- Covers the last gear stage of a mower's wheel drive and carries the axle's outer bearing.
- Datum: the joint face with the motor plate, and the axle's line.
- A spigot on the motor plate, 1.5 mm high, centres the case by the inner faces of its walls, with 0.15 mm of play a side. It is 64.7 mm wide, runs from 31.85 mm below the axle to 58.85 mm above it, and is cut away 9 mm above and below each screw, which leaves room for posts.
- Inside: a gear of 60 mm diameter on the axle, from 3.5 to 16.5 mm out, and a pinion of 25 mm diameter, 40 mm above it.
- Bearing 12 x 28 x 8, inner side 20 mm out. Shaft seal 12 x 22 x 7, from 31 to 38 mm out.
- Four 4.2 mm screws run through to the chassis at (±30, -24) and (±30, 42).
- The wheel turns outside: stay within 39 mm of the joint face, and within 20 mm radius beyond 28 mm.
- Load: 613 N across the axle, 35 mm outside the bearing's middle, which puts 1,360 N on the bearing.
- Wet grass, grease inside. 60,000 a year.

The bearing's 1,360 N sets the material. Spread over 28 x 8 mm it is 6 MPa, which glass-filled nylon carries without a metal insert, and nylon stands grease. Injection moulding forms box, bearing seat and seal seat in one piece.

The box is 71 x 97 mm outside with 3 mm walls, which leaves about 2 mm round the gear. A round hub with walls near 3 mm rises from the roof. The bearing goes in from the gear side, into a seat 0.09 mm under its size, against a 3 mm shoulder. The seal goes in from outside against the same shoulder. Both bores therefore draw straight out of the mould, one from each side.

The screws pass through full-height posts, so tightening presses on solid columns and not on the roof. Rounded roots keep stress down where the hub meets the roof.

The part in build123d (millimetres):

```python
"""Gear case. Z runs outward along the axle and Y points up; the joint face lies at Z = 3."""

import math
from build123d import *

WALL = 3  # sides of the box
COVE, ROOT_COVE = 1.6, 1.2  # inside corners: at the hub's step, and at the hub's root and inside the box
DRAFT = 0.8
BOSS_D = 8.6
CLEAR_D = 4.6
SEAT_GRIP = 0.09  # a moulded seat is so much smaller than the bearing or bush that is pressed in
PLATE_T, CASE_ROOF = 3, 26
CASE = [(-35.5, -35, 9), (35.5, -35, 9), (35.5, 62, 14), (-35.5, 62, 14)]
CASE_SCREWS = [(-30, -24), (30, -24), (-30, 42), (30, 42)]
OUTER_BEARING_AT = 23
SEAL_AT = 34
SIDE_VIEW = Plane.XZ  # sketches in (x, z); its normal points to -Y
CUT = Mode.SUBTRACT


def slope(degrees):
    return math.tan(math.radians(degrees))


def outline(corners, grow=0.0):
    """A wire through corners (x, y, radius), with every side moved outward by grow."""
    if sum(a[0] * b[1] - a[1] * b[0] for a, b in zip(corners, [*corners[1:], corners[0]])) < 0:
        corners = corners[::-1]
    points, stops = [Vector(c[0], c[1]) for c in corners], []
    for k, point in enumerate(points):
        come, go = (point - points[k - 1]).normalized(), (points[(k + 1) % len(points)] - point).normalized()
        turn = math.atan2(come.cross(go).Z, come.dot(go))
        out = Vector(come.Y + go.Y, -come.X - go.X).normalized()
        point += out * (grow / math.cos(turn / 2))
        if corners[k][2] and abs(turn) > 1e-3:
            radius = max(corners[k][2] + (grow if turn > 0 else -grow), 0.4)
            reach, sag = radius * abs(math.tan(turn / 2)), math.copysign(radius / math.cos(turn / 2) - radius, turn)
            stops.append((point - come * reach, point - out * sag, point + go * reach))
        else:
            stops.append((point,))
    arcs = [Edge.make_three_point_arc(*stop) if len(stop) == 3 else None for stop in stops]
    lines = [Edge.make_line(a[-1], b[0]) for a, b in zip(stops, [*stops[1:], stops[0]])]
    return Wire([edge for pair in zip(arcs, lines) for edge in pair if edge])


def prism(corners, start, end, draft=0.0, grow=0.0, on=Plane.XY):
    """An outline drawn from start to end along the plane's normal; draft narrows it toward the end."""
    first = on.offset(start) * outline(corners, grow)
    if not draft:
        return Solid.extrude(Face(first), on.z_dir * (end - start))
    return Solid.make_loft([first, on.offset(end) * outline(corners, grow - abs(end - start) * slope(draft))], ruled=True)


def peg(place, d, start, end, draft=DRAFT, on=Plane.XY):
    """A round pin, d across at start; draft narrows it toward the end."""
    foot = Plane(on.from_local_coords((place[0], place[1], start)), on.x_dir, on.z_dir * math.copysign(1, end - start))
    length = abs(end - start)
    return Solid.make_cone(d / 2, d / 2 - length * slope(draft), length, foot) if draft else Solid.make_cylinder(d / 2, length, foot)


def pad(corners, start, end, mode=Mode.ADD, draft=DRAFT, grow=0.0, on=Plane.XY):
    add(prism(corners, start, end, draft, grow, on), mode=mode)


def holes(places, d, mouth, floor, draft=0.0, on=Plane.XY):
    add([peg(place, d, mouth, floor, draft, on) for place in places], mode=CUT)


def spun(profile, mode=Mode.ADD):
    """Revolves corners (radius, z) or (radius, z, corner radius) about Z."""
    revolve(Face(SIDE_VIEW * outline([(*corner, 0)[:3] for corner in profile])), Axis.Z, mode=mode)


def inside_corners(part):
    """The edges along which two faces meet in a sharp inside corner."""
    seen, corners = {}, ShapeList()
    for face in part.faces():
        for edge in face.edges():
            normal = face.normal_at(edge @ 0.5)
            if edge in seen and seen[edge].cross(normal).dot(edge % 0.5) > 0.5:
                corners.append(edge)
            seen[edge] = normal
    return corners


roof, hub_end, seat = OUTER_BEARING_AT, SEAL_AT + 7, (28 - SEAT_GRIP) / 2
with BuildPart() as case:
    pad(CASE, PLATE_T, CASE_ROOF)
    fillet(case.edges().group_by(Axis.Z)[-1], 1.2)
    add(prism(CASE, PLATE_T, roof, DRAFT, -WALL).cut(*[peg(place, BOSS_D, PLATE_T - 1, roof + 1, -DRAFT) for place in CASE_SCREWS]), mode=CUT)
    holes(CASE_SCREWS, CLEAR_D, CASE_ROOF, PLATE_T, -0.5)
    spun([(0, roof), (17, roof), (16.8, SEAL_AT - 0.5, 2), (14, SEAL_AT + 1, COVE), (13.8, hub_end, 0.8), (0, hub_end)])
    fillet(inside_corners(case.part).filter_by(lambda edge: edge.bounding_box().max.Z > roof - 1), ROOT_COVE)
    spun([(0, roof), (14.6, roof), (seat, roof + 0.6), (seat, roof + 8), (10, roof + 8), (10, SEAL_AT), (11, SEAL_AT), (11, hub_end - 0.5), (11.5, hub_end), (0, hub_end)], CUT)  # seats of bearing 6001 and the seal

result = case.part
```
